The back of a robot's head is a thin ABS shell that comes off for service. It needs something inside that lets two screws from behind pull it firmly to the head's frame.

The frame offers an upright metal face with two M4 nuts, 56 mm apart on a level line. Take that face as datum. The shell's inside is round in plan, with a radius of 187 mm about a point 162 mm ahead of the face, so it lies 25 mm behind the face in the middle. Over 12 mm up or down from the screws it departs from upright by less than 1.5 mm. The shell has two 9 mm holes in line with the nuts.

The load is the weight of the shell and of the two ear buns screwed to it, and a knock. The part stays in the shell when it comes off. Sixty a year.

One side is flat and the other follows the shell's double curve. Printed in PA12 powder, that curve costs nothing extra, while milling it would need a shaped cut on every piece.

The block is 90 mm wide and 24 high. It fills the space from the frame's face to the shell, less 0.1 mm for adhesive. The whole curved back is bonded, so a knock spreads over a broad patch of the thin shell.

Two 9 mm wells continue the shell's holes inward and stop 6 mm short of the flat face. M4 cap heads, 7 mm across, sink out of sight and clamp on that 6 mm through 4.5 mm holes. The clamping force runs through solid nylon into the frame and never through the shell or the bond. The wells also guide the driver.

The part in build123d (millimetres):

```python
"""Rear block, drawn in the robot's place: the origin is on the floor under the neck, y points to the rear and z up.

The frame's face, the brief's datum, lies at y = 140, and the screws at z = 1334.
"""

import functools
import math
from build123d import *

WALL = 3
CLEAR = {3: 3.4, 4: 4.5, 5: 5.5, 6: 6.6, 8: 8.4, 10: 10.5}  # screw: its clearance hole
SIDES = (1, -1)  # the robot's left, then its right
HEAD_ROWS = ((84, 1178), (124, 1203), (151, 1232), (171, 1268), (183, 1305), (186, 1340), (180, 1376), (161, 1415), (128, 1452), (72, 1484), (0, 1496))
HAIR_ROWS = ((78, 1184), (116, 1206), (148, 1233), *HEAD_ROWS[3:])  # it tucks in behind the jaw
PARTING_Y = -22
REAR_DEPTH = 1.0
FRINGE_GAP = 0.1
FRINGE_WALL = 4
HAIR_PROUD = FRINGE_GAP + FRINGE_WALL
CARRIER_REAR = 140
REAR_BLOCK, REAR_SCREWS, REAR_Z, REAR_WELL = (90, 24), 56, 1334, 9
Y = Vector(0, 1, 0)
Z = Vector(0, 0, 1)
DOWN = (Align.CENTER, Align.CENTER, Align.MAX)


def at(point, way=Z, x=None):
    """A place whose z axis points along way."""
    return Plane(Vector(point), x_dir=x, z_dir=way).location


def tan(angle):
    return math.tan(math.radians(angle))


def bores(d, depth, places, point=False):
    """Holes that run down from these places, with a drill's point if blind."""
    with BuildPart(mode=Mode.PRIVATE) as hole:
        Cylinder(d / 2, depth, align=DOWN)
        if point:
            with Locations((0, 0, -depth)):
                Cone(0, d / 2, d / 2 / tan(59), align=DOWN)
    return [place * hole.part for place in places]


@functools.cache
def head_line(rows, grow):
    """The head's outline, grown outward."""
    run = [sum(math.dist(a, b) for a, b in zip(rows, rows[1:k + 1])) for k in range(len(rows))]
    line = Edge.make_spline([(r, 0, z) for r, z in rows], [(0.87, 0, 0.5), (-1, 0, 0)], parameters=run, scale=False)
    return [line @ (k / 40) + (line % (k / 40)).cross(-Y) * grow for k in range(41)]


def head_depth(depth, grow):
    widest = max(r for r, z in HEAD_ROWS)
    return math.copysign((abs(depth) * widest + grow) / (widest + grow), depth)


@functools.cache
def head_body(rows, depth, grow):
    """Half of the head, lofted through level half ellipses that stand on its outline."""
    *points, top = head_line(rows, grow)
    k, sections = head_depth(depth, grow), []
    for p in points:
        arc = [Vector(p.X * math.cos(a), PARTING_Y + k * p.X * math.sin(a), p.Z) for a in (math.pi * j / 24 for j in range(25))]
        ahead = Y * k * p.X * math.pi / 24
        sections.append(Wire([Edge.make_spline(arc, [ahead, -ahead], parameters=list(range(25)), scale=False), Edge.make_line(arc[-1], arc[0])]))
    return Solid.make_loft([*sections, Vertex(0, PARTING_Y, top.Z)])


with BuildPart() as block:
    with Locations((0, CARRIER_REAR, REAR_Z)):
        Box(REAR_BLOCK[0], 40, REAR_BLOCK[1], align=(Align.CENTER, Align.MIN, Align.CENTER))
    add(head_body(HAIR_ROWS, REAR_DEPTH, HAIR_PROUD - WALL - FRINGE_GAP), mode=Mode.INTERSECT)
    wells = [at((s * REAR_SCREWS / 2, CARRIER_REAR + 45, REAR_Z), Y) for s in SIDES]
    add(bores(REAR_WELL, 39, wells) + bores(CLEAR[4], 45, wells), mode=Mode.SUBTRACT)

result = block.part
```
